The upper end of each arm's crank in a drawing toy needs a bearing that takes a side load of about 2.5 N while the crank swings slowly through 75°, without service and with two per toy, or 200,000 a year. Taking the crank's axis as datum, with x toward the toy's middle, an 8 mm ABS journal rises 3.7 mm above a flat plastic cover, in which two pilot holes for 2.2 mm screws lie at x 14.5, y ±5; the lower end of the crank is held by a motor whose place can be off by up to 0.4 mm, a screw head of 2.1 mm radius stands at x 21.5, y 2.5, and there is 4.5 mm of height above the cover.

If fixed holes set this bearing's place, it would fight the motor's own bush by up to 0.4 mm. I let the journal place it instead: the screw holes are 3 mm for 2.2 mm screws, so it floats 0.4 mm each way until it is screwed down.

Acetal slides well on ABS. The pressure is tiny: 2.5 N over 8 x 2.4 mm is 0.13 MPa. The bore is 8.1 mm, for 0.1 mm of play, and widens at the bottom so that it slips over the journal.

A plate 1.8 mm thick carries the screws, and a round collar 3.2 mm high gives the bore its length within the room above. The plate widens toward the screws and ends at x 17.7, short of the neighbouring screw head. It is moulded with its parting at the underside.

CAD program (CadQuery, mm):

```python
"""Crank bearing. It finds its place on the crank's journal, in line with the motor's shaft, and is screwed down there through wide holes"""

import math
import cadquery as cq

SCREW_D = 2.2
BEARING_T, BEARING_H, BEARING_HOLES, BEARING_FLOAT = 1.8, 3.2, [(14.5, -5), (14.5, 5)], 0.4  # the cranks' upper bearings
RUNNING = 0.1
JOURNAL_D = 8

r, (x, y) = JOURNAL_D / 2 + 2, BEARING_HOLES[1]
bore_r = (JOURNAL_D + RUNNING) / 2

plate = (
    cq.Workplane("XY")
    .polyline([(0, -r), (x + 3.2, -y - 3.6), (x + 3.2, y + 3.6), (0, r)])
    .close()
    .extrude(BEARING_T)
    .edges("|Z and >X")
    .fillet(2.5)
)
boss = cq.Workplane("XY").circle(r + 0.2).extrude(BEARING_H, taper=1)
bore = cq.Workplane("XY").circle(bore_r).extrude(BEARING_H)
lead_in = cq.Workplane("XY").circle(bore_r + 0.8 * math.tan(math.radians(30))).extrude(0.8, taper=30)
screw_holes = (
    cq.Workplane("XY")
    .pushPoints(BEARING_HOLES)
    .circle(SCREW_D / 2 + BEARING_FLOAT)
    .extrude(BEARING_T)
)

result = plate.union(boss).cut(bore).cut(lead_in).cut(screw_holes)
```
